In a valve drive, this shaft takes torque from a wheel fixed on it and turns the last gear, a toothed sector. Heights z from the drive's foot, in mm.
- Sector: 40 teeth, module 1.25, profile shift -0.3, z 19.5 to 34.1, axis 32.5 away.
- Wheel on the shaft: z 34.7 to 43.7, hexagon bore 10 across flats, fitted from above.
- Lower bush: bore 8, z 11.5 to 19. Upper bush: bore 6, z 49 to 53. Their flanges locate the shaft endways.
- From z 44.5 to 48.5 another gear's teeth pass 4.65 from this axis.
- Tooth force: 1,600 N at the rated 40 Nm output; 2,560 N when someone forces a jammed valve by hand.
- Greased for life, inside a sealed housing.
- Quantity: 4,000 a year.

The centre distance and the sector leave 12 teeth for this pinion. A standard 12-tooth gear is undercut at the root, so the teeth are shifted outward by 0.3 module, which matches the sector's -0.3.

At rated load the root sees about 1,600 / (14.6 × 1.25 × 0.25) = 350 MPa, and 560 MPa when forced by hand. That calls for case-hardened 16MnCr5. The blank is turned, its teeth are hobbed and its journals ground after hardening.

The teeth are 15.5 mm long and overlap the sector at both ends. Hexagon and journals are smaller than the tooth roots, so the hob runs out freely. The wheel rests on the teeth's upper end, and the 9.94 mm hexagon leaves a thin gap for retaining compound.

The sector sits nearer the lower bush, which takes about two thirds of its push, so that journal is 8 mm and the upper one 6 mm. Above the wheel the shaft is 8 mm, which clears the passing gear by 0.65 mm. End play is 0.2 mm at each flange.

The part in build123d (millimetres):

```python
"""Slow pinion."""

from math import acos, cos, degrees, pi, radians, sin, tan
from build123d import *

CUT = Mode.SUBTRACT
RUN = 0.04
BOND = 0.06
END_PLAY = 0.2
SLOW_PINION = (1.25, 12, 0.3, 19.2, 34.7)
SLOW_WHEEL = (0.8, 46, -0.3, 34.7, 43.7)
BACKLASH = 0.06
SLOW_AF = 10
OUT_D = 24
BUSHES = {"main": (OUT_D, 28, 12, 0, 0), "top": (12, 14, 5, 20, 1), "slow": (8, 10, 7.5, 15, 1),
          "small": (6, 8, 4, 12, 1), "cover": (8, 10, 8, 0, 0), "idler": (6, 8, 4, 0, 0)}  # bore, outside, length, flange and its thickness
SLOW_SEAT_Z = 10
PLATE_Z = 50
PLATE_T = 4
PLATE_TOP, SHOULDER_Z = PLATE_Z + PLATE_T, PLATE_Z - 1 - END_PLAY


def polar(r, angle, at=(0, 0)):
    return at[0] + r * cos(radians(angle)), at[1] + r * sin(radians(angle))


def slope(angle):
    return tan(radians(angle))


def tip_d(gear):
    return gear[0] * (gear[1] + 2 + 2 * gear[2])


def corners(af):
    """The diameter that is turned for a hexagon."""
    return round(af * 1.14, 1)


def upright(at=(0, 0), angle=0, z=0):
    return Plane((*at, z), x_dir=polar(1, angle), z_dir=polar(1, angle - 90))


def spin(points, at=(0, 0), mode=Mode.ADD, rounds=()):
    """Revolves an outline of (r, z) about an upright axis; rounds: (corner's number, radius)."""
    with BuildSketch(upright(at)) as outline:
        Polygon(*points, align=None)
        for corner, radius in rounds:
            fillet(outline.vertices().sort_by_distance((*points[corner], 0))[0], radius)
    revolve(outline.sketch, Axis((*at, 0), (0, 0, 1)), mode=mode)


def steps(start, *lengths, edge=0.4, tip=0.4):
    """The outline (r, z) of a shaft from (diameter, end) pairs, chamfered by edge below and by tip above."""
    points = [p for (d, end), z in zip(lengths, [start, *(e for _, e in lengths)]) for p in ((d / 2, z), (d / 2, end))]
    (r0, z0), (r1, z1) = points[0], points[-1]
    return [(0, z0), (r0 - edge, z0), (r0, z0 + edge), *points[1:-1], (r1, z1 - tip), (r1 - tip, z1), (0, z1)]


def flats(af, z0, z1, sides=6, size=40):
    """Cuts a hexagon or square on a shaft."""
    with BuildSketch(Plane.XY.offset(z0)) as waste:
        Circle(size)
        RegularPolygon(af / 2, sides, major_radius=False, rotation=45 * (sides == 4), mode=CUT)
    extrude(waste.sketch, z1 - z0, mode=CUT)


def teeth(gear, z=0):
    """Cuts 20 degree involute teeth into a blank that stands on z; a tooth lies on +x."""
    m, n, shift, z0, z1 = gear
    base, root, tip = m * n / 2 * cos(radians(20)), tip_d(gear) / 2 - 2.25 * m, tip_d(gear) / 2
    involute = lambda r: tan(a := acos(min(base / r, 1))) - a
    half = lambda r: degrees((pi / 2 + 2 * shift * slope(20) - BACKLASH / m) / n + involute(m * n / 2) - involute(r))
    form = max(base, root + 0.4 * m)
    with BuildSketch(Plane.XY.offset(z)) as gaps:
        with BuildSketch(mode=Mode.PRIVATE) as gap:
            with BuildLine():
                for side in (1, -1):
                    flank = [polar(r, side * (180 / n - half(r))) for r in (root + 0.2 * m, form, (form + tip) / 2, tip + 0.1)]
                    Line(flank[:2])
                    ThreePointArc(flank[1:])
                    Line(flank[3], (tip + m, 0))
                ThreePointArc(flank[0], (root, 0), (flank[0][0], -flank[0][1]))
            make_face()
        with PolarLocations(0, n, 180 / n):
            add(gap.sketch)
    extrude(gaps.sketch, z1 - z0, mode=CUT)


SLOW_SHAFT = steps(SLOW_SEAT_Z + 2, (BUSHES["slow"][0] - RUN, SLOW_PINION[3]), (tip_d(SLOW_PINION), SLOW_PINION[4]), (corners(SLOW_AF), SLOW_WHEEL[4]),
                   (8, SHOULDER_Z), (BUSHES["small"][0] - RUN, PLATE_TOP))

with BuildPart() as pinion:
    spin(SLOW_SHAFT)
    teeth(SLOW_PINION, SLOW_PINION[3])
    flats(SLOW_AF - BOND, *SLOW_WHEEL[3:])

result = pinion.part
```
